- Covers the drive electronics on the rear of a fan motor, and takes three cables. IP55, -25 to +40 °C.
- Datum: flange face and motor axis, x toward the cables.
- Flange: locating rim 157.6 mm across and 2.5 mm high; O-ring of 162.5 mm mean diameter; M4 threads on an 88 mm radius at ±54 and ±150 degrees.
- Bracket screws with 10 mm heads on a 92.5 mm radius at ±43, ±88 and ±122 degrees.
- Board: 150 mm across, cut straight at x = 61 and y = -56.5, with leads up to 46 mm high.
- Terminal tray: x from 25.7 to 64 (its floor to 71 in the middle), y to ±46.3, up to 43.5 mm high (30.8 mm at the two outer corners, beyond x = 56.4 and y = ±35, to clear the lid's bosses), with bays at y = -30, 0 and 30.
- Cable glands: M20 x 1.5, 26.4 mm across the collar, one to each bay.
- A lid with a foam seal, on four M4 screws, gives access to the tray only.
- No slides in the tool. 20,000 a year.

The part has to seal, earth itself and shed some heat, so it is die-cast aluminium with walls of about 3 mm. It is 164 mm across and 60 mm high. The bore drops over the flange's rim with 0.2 mm of play a side. A foot of 84.5 mm radius covers the O-ring and stays 3 mm inside the bracket's screw heads. Four ears take the screws.

The glands need flat faces. I set them 29 mm apart, so that their 26.4 mm collars clear each other. The middle face lies 7 mm further out, which gives its cable more room inside. The holes point sideways, so they are drilled, tapped and spot-faced to 27 mm rather than cored. The wall there is thickened, and leaves about 4.7 mm of thread.

The lid lies on a ledge 47 mm up, with four bosses tapped 11 mm deep. The window in the ledge is no larger than the tray, whose top ends 0.5 mm below it. Three short fins stand beside the lid.

The part in CadQuery (millimetres):

```python
"""Housing. z runs along the motor axis, with the flange's face at z = 25."""

import math
import cadquery as cq

face_z = 25
case_r, case_top, crown_r, shoulder_z, wall = 82, 85, 66, 81.5, 3
foot_r, foot_thick, ear_r, ear_angles = 84.5, 4, 88, (54, 150)
bay_z, flat_x, pad_x, pad_half = 37, 69.5, 76.5, 13.5
gland_pitch, gland_z, gland_seat, gland_wall = 29, 56, 27, 5.5
fin_x, fin_pitch, fin_gap, fin_start, fin_root, fin_floor = -16.25, 8.5, 5.5, -17, -64, 73
lid_x, lid_half, lid_splay, ledge_z, lid_thread = 7, 58, 15, 72, 11
lid_screws = [(x, side * y) for x, y in ((13, 44), (62, 44)) for side in (1, -1)]
dimple = (-7.75, -9)
gasket_w = 6
tray_x = 27.5
tray_half = 44.5


def polar(r, angle):
    return r * math.cos(math.radians(angle)), r * math.sin(math.radians(angle))


def both_sides(r, angles):
    return [polar(r, side * a) for a in angles for side in (1, -1)]


ear_holes = both_sides(ear_r, ear_angles)
gland_ports = [(flat_x, -gland_pitch), (pad_x, 0), (flat_x, gland_pitch)]


def outline(*corners):
    """A closed outline; a third number rounds that corner."""
    area = sum(a[0] * b[1] - a[1] * b[0] for a, b in zip(corners, corners[1:] + corners[:1]))
    points = [cq.Vector(c[0], c[1], 0) for c in corners[::1 if area > 0 else -1]]
    wire = cq.Wire.makePolygon(points, close=True)
    for x, y, radius in (c for c in corners if len(c) == 3):
        corner = min(wire.Vertices(), key=lambda v: (v.Center() - cq.Vector(x, y, 0)).Length)
        wire = wire.fillet2D(radius, [corner])
    return wire


def box_plan(x0, x1, y0, y1, radius):
    return outline((x0, y0, radius), (x1, y0, radius), (x1, y1, radius), (x0, y1, radius))


def turned(*corners):
    """An outline of (r, z), revolved about z."""
    profile = cq.Sketch().face(outline(*corners))
    return cq.Workplane("XZ").placeSketch(profile).revolve(360, (0, 0, 0), (0, 1, 0))


def drafted(plan, z0, z1, draft):
    """A plan at z0, drawn to z1 and narrowing on the way."""
    inset = abs(z1 - z0) * math.tan(math.radians(draft))
    start = plan.translate(cq.Vector(0, 0, z0))
    end = plan.offset2D(-inset, "intersection")[0].translate(cq.Vector(0, 0, z1))
    return cq.Workplane(obj=cq.Solid.makeLoft([start, end], True))


def post(d, z0, z1, draft=0):
    """A round boss or hole, d across at z0."""
    return turned((0, z0), (d / 2, z0), (d / 2 - abs(z1 - z0) * math.tan(math.radians(draft)), z1), (0, z1))


def flats(inset=0):
    """What lies outside the three stepped gland faces."""
    half = [(pad_x - inset, pad_half - inset / 2, 1.5), (flat_x - inset, pad_half + 2.5 - inset / 2, 1.5), (flat_x - inset, 70), (110, 70)]
    return outline(*half, *[(x, -y, *r) for x, y, *r in half[::-1]])


def lid_wedge(grow=0):
    half = [(lid_x - grow, lid_half + grow * 0.8, 4), (110, lid_half + grow * 0.8 + (110 - lid_x + grow) * math.tan(math.radians(lid_splay)))]
    return outline(*half, *[(x, -y, *r) for x, y, *r in half[::-1]])


def case_outside():
    """The outer form that housing and lid share."""
    body = turned((0, face_z), (case_r, face_z), (case_r - 1.2, shoulder_z - 2, 2), (crown_r + 1.5, shoulder_z, 1), (crown_r, case_top, 1.5), (0, case_top))
    return body.cut(drafted(flats(), case_top, bay_z, 1))


def case_inside():
    return turned((0, face_z), (case_r - wall, face_z), (case_r - wall - 1.3, shoulder_z - 1.7 - wall, 1.5), (crown_r - 1, shoulder_z - wall, 1.5), (crown_r - 3, case_top - wall, 1.5), (0, case_top - wall))


def window_plan():
    """The terminal tray, clear of the gasket and the lid screws."""
    return (
        cq.Sketch()
        .face(box_plan(tray_x, 100, -tray_half, tray_half, 0.8))
        .face(flats(gasket_w), mode="s")
        .push(lid_screws)
        .circle(7.5, mode="s")
        .reset()
        .wires()
        .val()
    )


def housing_room():
    """The room inside the housing; the window under the lid opens on the terminal tray alone."""
    room = (
        case_inside()
        .cut(drafted(flats(gland_wall), case_top, bay_z - wall, 1.5))
        .cut(drafted(lid_wedge(wall + 0.5), case_top, ledge_z - wall, 3))
        .cut(drafted(box_plan(fin_x - 6.5, lid_x, -100, fin_start + wall + 0.5, 3), case_top, fin_floor - wall, 3))
        .cut(drafted(outline((-46, -90), (-33, fin_root + 7.5, 3), (-20, fin_root + 3.5, 9), (7, fin_root + 3.5, 3), (7, -90)), case_top, bay_z - wall, 1.5))
    )
    for x, y in lid_screws:
        room = room.cut(post(10, ledge_z, ledge_z - lid_thread - 4.5, 3).translate((x, y, 0)))
    return room.union(drafted(window_plan(), ledge_z - wall, ledge_z, 3))


def housing_casting():
    body = case_outside()

    fin_bed = drafted(outline((-30, fin_root - 1), (15, fin_root - 1), (15, 0), (-30, 0)), face_z, fin_floor, 1.2)
    bay = drafted(box_plan(-fin_gap / 2, fin_gap / 2, -100, fin_start, 2), case_top, bay_z, 1.2)
    for k in range(3):
        body = body.cut(bay.translate((fin_x + k * fin_pitch, 0, 0)).cut(fin_bed))
    edge = fin_x - fin_pitch + fin_gap / 2
    body = body.cut(drafted(outline((-43, -90), (-31, fin_root + 4, 2), (edge, fin_root + 1, 2), (edge, -90)), case_top, bay_z, 1.2))
    body = body.cut(drafted(lid_wedge(0.8), case_top, ledge_z, 2))

    body = body.union(turned((0, face_z), (foot_r, face_z), (foot_r - 0.3, face_z + foot_thick, 1), (0, face_z + foot_thick)))
    ear = drafted(outline((76, -22), (ear_r + 6, -4, 6), (ear_r + 6, 4, 6), (76, 22)), face_z, face_z + foot_thick, 3)
    for a in ear_angles:
        for side in (1, -1):
            body = body.union(ear.rotate((0, 0, 0), (0, 0, 1), side * a))
    body = body.union(drafted(box_plan(-foot_r - 0.5, -78, -21, 21, 2), face_z, face_z + foot_thick, 1.5))  # pad for the gate

    body = body.cut(housing_room())
    body = body.cut(post(3, case_top, case_top - 0.5, 30).translate((*dimple, 0)))
    for x, y in ear_holes:
        body = body.cut(post(5, face_z + foot_thick, face_z, 3).translate((x, y, 0)))
    return body


part = housing_casting()
for x, y in gland_ports:  # EN 60423 M20 x 1.5, spot-faced
    gland_place = cq.Workplane("YZ", origin=(x, y, gland_z))
    part = part.cut(gland_place.circle(gland_seat / 2).extrude(12, combine=False))
    part = part.cut(gland_place.circle(20 / 2).extrude(-gland_wall - 4, combine=False))
for x, y in lid_screws:
    part = part.cut(post(4, ledge_z, ledge_z - lid_thread).translate((x, y, 0)))

result = part
```
